- Upper half of a small camera's case, clipped under a toy quadcopter's battery door.
- Datum: craft centre, lens axis height; x rearward, z up. The case splits at z 0.
- Door: underside at z 7.75, with holes 3.4 mm at (-16, 0) and 2.2 mm at (6, 2.5). It is open from x -12.5 to 2.5 and from x 9 to 17.5, 9.8 mm wide. Hooks 6 mm wide at x -2 catch at z -0.15, from 10.25 mm each side of centre.
- Camera board: 27 x 15 mm, top at z -1.9, screwed from below at x -7 and 12.5 by 1.4 mm screws that reach 3 mm above it. Gives off 0.9 W.
- Lens barrel: 6.6 mm, facing forward. Lead: 1.5 mm, leaving at x 10 on the +y side.
- Lower half: 39 x 20 mm, x -21.5 to 17.5.
- Clips carry under 5 N in a hard landing.
- 100,000 needed yearly.

This half does the holding: it hangs on the door, and the board and the lower half hang on it. ABS with a 1.05 mm wall is light and stiff enough, and with the lens hole and lead hole split by the seam, the mould needs no slides.

A lug on each side, 6 mm long and 0.8 mm proud, rests its flat underside on the door's hook. Its top slopes, so the case pushes in from below. Two pins on the roof, 3.0 and 1.8 mm across, enter the door's holes. They differ in size and one is off centre, but alone they wouldn't keep the lens from facing backward: with the case turned round, they come to (12, 0) and (-10, -2.5), inside the door's two openings, and the clips would catch. So the roof has a third pin at (-8, 0), 1.8 mm across and 1 mm high, which stands free in the front opening. Turned round, it comes to (4, 0), on the solid bar between the openings, and holds the roof 1 mm off the door there. The clips allow only 0.2 mm, so they can't both catch.

Two bosses reach down to the board and clamp it against the lower half. Their pilots are 4.4 mm deep for 3 mm of screw. Two windows in the roof, 14 mm wide, let warm air out through the door's front opening. The half hole for the lead is a little tight, so that the case pinches the jacket.

The part in CadQuery (millimetres):

```python
"""Camera top. Here z is the height over the floor: the seam, z 0 in the brief, lies at z 45.5."""

import math
import cadquery as cq

DRAFT = 1
SLOPE = math.tan(math.radians(DRAFT))
PLAY = 0.1
PILOT_D = 1.1
BOSS_D = 3
BAY_MOUTH = 54.5
DOOR_T = 1
DOOR_GAP = 0.25  # between the shut door and the battery bay's mouth, so that the door's latch always drops in
DOOR_TOP = BAY_MOUTH - DOOR_GAP
DOOR_UNDER = DOOR_TOP - DOOR_T
CAMERA_FRONT, CAMERA_REAR, CAMERA_HALF, CAMERA_SEAM, CAMERA_WALL = -21.5, 17.5, 10, 45.5, 1.05
CAMERA_TOP = DOOR_UNDER - PLAY / 2
CAMERA_CORNERS, CAMERA_ROUND, CAMERA_SCREWS, CAMERA_WINDOWS, CAMERA_WINDOW_HALF = (8, 5), 2, (-7, 12.5), [(-13.4, -9.4), (-4.5, 4)], 7
CAMERA_PINS = [(-16, 0, 3.2), (6, 2.5, 2), (-8, 0, 2)]  # x, y, diameter: the first two enter the door's holes; the third stands free in its front opening, but meets solid door if the case is turned round
MODULE_BOARD = (27, 15, 0.8)
MODULE_Z = 42.8
BARREL_D = 6.6
LEAD_X = 10
LEAD_D = 1.5
HOOK_X = -2
HOOK_W = 6
CLIP_LUG = 0.8
CLIP_LUG_H = 1.4


def turned(points):
    """A solid turned about z from its (radius, height) corners."""
    return cq.Workplane("XZ").polyline(points).close().revolve(360, (0, 0), (0, 1))


def pin(d, tip, root, slope=SLOPE):
    """A drafted boss or hole along z: d across at the height tip, wider toward the height root."""
    return turned([(0, tip), (d / 2, tip), (d / 2 + slope * abs(root - tip), root), (0, root)])


def bore(d, floor, mouth, lead=0.3):
    """A straight seat along z, with a lead-in at its mouth."""
    back = math.copysign(lead, floor - mouth)
    return turned([(0, floor), (d / 2, floor), (d / 2, mouth + back), (d / 2 + lead * 0.6, mouth), (0, mouth)])


def block(x0, x1, y0, y1, tip, root, corner, slope=SLOPE):
    """A drafted pocket along z: of these sizes at the height tip, wider toward the height root."""
    more = slope * abs(root - tip)
    x, y = (x0 + x1) / 2, (y0 + y1) / 2
    small = cq.Sketch().rect(x1 - x0, y1 - y0).vertices().fillet(corner).reset()
    large = cq.Sketch().rect(x1 - x0 + 2 * more, y1 - y0 + 2 * more).vertices().fillet(corner).reset()
    return (
        cq.Workplane("XY")
        .placeSketch(small.moved(cq.Location((x, y, tip))), large.moved(cq.Location((x, y, root))))
        .loft(ruled=True)
    )


def camera_body(depth=0):
    """The camera case above its seam, at a depth under the skin."""
    front, rear = CAMERA_CORNERS
    plan = (
        cq.Sketch()
        .rect(CAMERA_REAR - CAMERA_FRONT - 2 * depth, 2 * (CAMERA_HALF - depth))
        .vertices("<X")
        .fillet(front - depth)
        .reset()
        .vertices(">X")
        .fillet(rear - depth)
        .reset()
    )
    return (
        cq.Workplane("XY", origin=((CAMERA_FRONT + CAMERA_REAR) / 2, 0, CAMERA_SEAM))
        .placeSketch(plan)
        .extrude(CAMERA_TOP - CAMERA_SEAM - depth, taper=2 * DRAFT)
        .faces(">Z")
        .edges()
        .fillet(CAMERA_ROUND - depth)
    )


# The lens's hole and the lead's, both on the seam; the halves pinch the lead's jacket
lens_port = cq.Workplane("YZ", origin=(CAMERA_FRONT - 1, 0, CAMERA_SEAM)).circle(BARREL_D / 2 + PLAY).extrude(4)
lead_port = cq.Workplane("XZ", origin=(LEAD_X, CAMERA_HALF - 2, CAMERA_SEAM)).circle((LEAD_D - PLAY) / 2).extrude(-3)

hooks = (
    cq.Workplane("YZ", origin=(HOOK_X - HOOK_W / 2, 0, 0))
    .polyline([
        (CAMERA_HALF - 0.5, CAMERA_SEAM),
        (CAMERA_HALF + CLIP_LUG, CAMERA_SEAM),
        (CAMERA_HALF - 0.1, CAMERA_SEAM + CLIP_LUG_H),
        (CAMERA_HALF - 0.5, CAMERA_SEAM + CLIP_LUG_H),
    ])
    .close()
    .extrude(HOOK_W)
    .mirror("XZ", union=True)
)

foot = MODULE_Z + MODULE_BOARD[2]
case = camera_body().union(hooks).cut(camera_body(CAMERA_WALL)).cut(lens_port).cut(lead_port)
for x in CAMERA_SCREWS:
    case = case.union(pin(BOSS_D, foot, CAMERA_TOP - CAMERA_WALL / 2).translate((x, 0, 0)))
for x, y, d in CAMERA_PINS:
    case = case.union(pin(d - 0.2, DOOR_TOP, CAMERA_TOP, 0.1).translate((x, y, 0)))
for x in CAMERA_SCREWS:
    case = case.cut(bore(PILOT_D, foot + 4.4, foot).translate((x, 0, 0)))
# Warm air leaves by these windows and the door's vent
for window in CAMERA_WINDOWS:
    case = case.cut(block(*window, -CAMERA_WINDOW_HALF, CAMERA_WINDOW_HALF, CAMERA_TOP - CAMERA_WALL - PLAY, CAMERA_TOP, corner=1.5))

result = case
```
